Job: join a landing leg to the underside of a drone's 2 mm frame plate. Datum is the middle of the joint on that underside, x outboard, y aft.

Four M3 screws come down through the plate on a 16 × 33 mm pattern (x by y). The leg is a 16 mm tube that runs down and outward at 11° from vertical, its axis through the datum. Its upper end sits 10 mm along that axis. Two M3 screws, from fore and aft, enter a threaded plug in the leg 20 mm along the axis. The leg is to be exchangeable.

A hard landing puts 157 N upward on the skid, 188 mm down the leg's axis. The belly skin, just under the plate, leaves an opening of 30 × 46 mm about the datum, which reaches 20 mm outboard over the middle 24 mm. Expect wet grass and grit. Quantity: 120 a year.

The skid stands 36 mm outboard of the joint, so a hard landing tries to tip the socket over its outer edge. With a 28 mm wide base, that is 157 × (36 − 14) = 3.45 N m, held by the inner pair of screws 22 mm away: 78 N each, light work for M3.

I mill it from 6061. Base and threads come first; boss and bore follow on an angle plate at 11°. The base is 28 × 44 mm and tapers from 12.9 mm thick inboard to 7.5 mm outboard, because its lower face is square to the leg. Even its thin side has more thread than the screws need.

The boss is 22 mm square with 8 mm corners and holds 30 mm of leg in a 16.1 mm bore, with 2.95 mm of wall at its flats. The bore ends on solid metal, which takes the landing load, so the cross screws only keep the leg in. Their holes are 3.2 mm.

The model, in CadQuery:

```python
"""Leg socket. z = 0 lies on the lower plate."""

import math
import cadquery as cq

M3 = 3
LOWER_Z = 194  # underside of the lower plate
CLOCK_D = 3.2
FOOT_D = 19
SKID_Z = FOOT_D / 2
SPLAY = 11
LEG_D = 16
LEG_SPAN = (LOWER_Z - SKID_Z) / math.cos(math.radians(SPLAY))  # from the plate to the skid's axis
LEG_BASE, LEG_BASE_R, LEG_BOLTS = (28, 44), 3, (16, 33)
LEG_TOP, LEG_BOSS, LEG_BOSS_R, LEG_BOSS_END = 10, 22, 8, 40
CORE_HOLE = 10
TEE_FLOOR = 9
LEG_L = round(LEG_SPAN) - LEG_TOP - TEE_FLOOR
LEG_HOLES = (CORE_HOLE, LEG_L - CORE_HOLE)
LEG_BOLT_AT = LEG_TOP + LEG_HOLES[0]
FIT = 0.1

LEG_PLANE = cq.Plane(cq.Location((0, 0, 0), (0, 180 - SPLAY, 0)))  # z runs down the +x leg from the plate

leg_top = cq.Workplane(LEG_PLANE).workplane(offset=LEG_TOP)
boss_profile = (
    cq.Sketch()
    .rect(LEG_BOSS, LEG_BOSS)
    .vertices()
    .fillet(LEG_BOSS_R)
    .reset()
    .circle((LEG_D + FIT) / 2, mode="s")
)
boss = leg_top.placeSketch(boss_profile).extrude(LEG_BOSS_END - LEG_TOP)
lead_in = cq.Solid.makeCone(
    LEG_D / 2 + 0.5,
    LEG_D / 2 - 0.5,
    1,
    pnt=LEG_PLANE.toWorldCoords((0, 0, LEG_BOSS_END)),
    dir=-LEG_PLANE.zDir,
)
leg_bolt = (
    cq.Workplane("XZ", origin=LEG_PLANE.toWorldCoords((0, 0, LEG_BOLT_AT)).toTuple())
    .circle(CLOCK_D / 2)
    .extrude(LEG_BOSS, both=True)
)
base_bolts = (
    cq.Workplane("XY")
    .rect(*LEG_BOLTS, forConstruction=True)
    .vertices()
    .circle(M3 / 2)
    .extrude(-20)
)

socket = (
    cq.Workplane("XY")
    .rect(*LEG_BASE)
    .extrude(-20)
    .edges("|Z")
    .fillet(LEG_BASE_R)
    .cut(leg_top.rect(100, 100).extrude(40))
    .union(boss)
    .cut(cq.Workplane(obj=lead_in))
    .cut(leg_bolt)
    .cut(base_bolts)
)

result = socket
```
